- Closes the gap round a water pipe where it leaves a vehicle's rear wall, and steadies the pipe.
- Datum: the wall's outer face and the centre of its 88 mm opening.
- Pipe: turned to 78 mm; after welding its axis may lie up to 2 mm off centre.
- Wall: M6 threads at ±41 mm across and ±41 mm up, right through the wall, so the screws go in with thread sealant. Washers 17 mm across are available.
- A flat gasket, 1.7 mm when squeezed, seals to the wall.
- A drain valve below the pipe leaves 14 mm of room out from the wall.
- Keeps out spray and splashed water; no pipe pressure reaches it.
- Outdoors, wet. 100 a year.

A gasket alone can't seal on a pipe that may sit 2 mm off centre. So the flange carries its own 78 x 2.5 mm O-ring and moves with the pipe. Its four screw holes are 10 mm for M6 screws, which gives exactly 2 mm each way, and the 17 mm washers still cover them.

The bore is 78.2 mm, close enough to steady the pipe. The groove is 82 mm across and 3.15 mm wide, and squeezes the ring by 0.5 mm. A 0.5 mm chamfer on the wall side leads the flange onto the pipe.

At 10 mm thick there is 3.4 mm of metal on each side of the groove, and with the gasket it takes 11.7 of the 14 mm. I laser-cut the 112 mm square from 304 plate with a smaller opening, then mill bore and groove.

The model, in CadQuery:

```python
"""Wall flange. Steadies the feed tube in the rear wall. It carries the O-ring that seals on the tube, so that the seal floats with it.
The origin is the bore's centre on the face towards the wall, 1.7 mm out from the wall with the gasket squeezed; z points away from the wall."""

import cadquery as cq

RING_DEEP = 2
RING_W = 3.15
FEED_LAND = 78
FEED_PLAY = 0.2
WALL_FLANGE = 112
WALL_FLANGE_T = 10
WALL_SLACK = 10
WALL_SCREWS = [(x, y) for x in (-41, 41) for y in (-41, 41)]

WALL_BORE, WALL_GROOVE, WALL_RING = FEED_LAND + FEED_PLAY, FEED_LAND + 2 * RING_DEEP, (WALL_FLANGE_T - RING_W) / 2


def square_flange(side, corner, opening, screws, hole, thickness):
    return (
        cq.Workplane("XY")
        .box(side, side, thickness, centered=(True, True, False))
        .edges("|Z")
        .fillet(corner)
        .faces(">Z")
        .workplane(origin=(0, 0, thickness))
        .hole(opening)
        .pushPoints(screws)
        .hole(hole)
    )


flange = square_flange(WALL_FLANGE, 12, WALL_BORE, WALL_SCREWS, WALL_SLACK, WALL_FLANGE_T)
flange = flange.faces("<Z").edges(cq.selectors.RadiusNthSelector(-1)).chamfer(0.5)

groove = cq.Workplane("XY").workplane(offset=WALL_RING).circle(WALL_GROOVE / 2).extrude(RING_W)

result = flange.cut(groove)
```
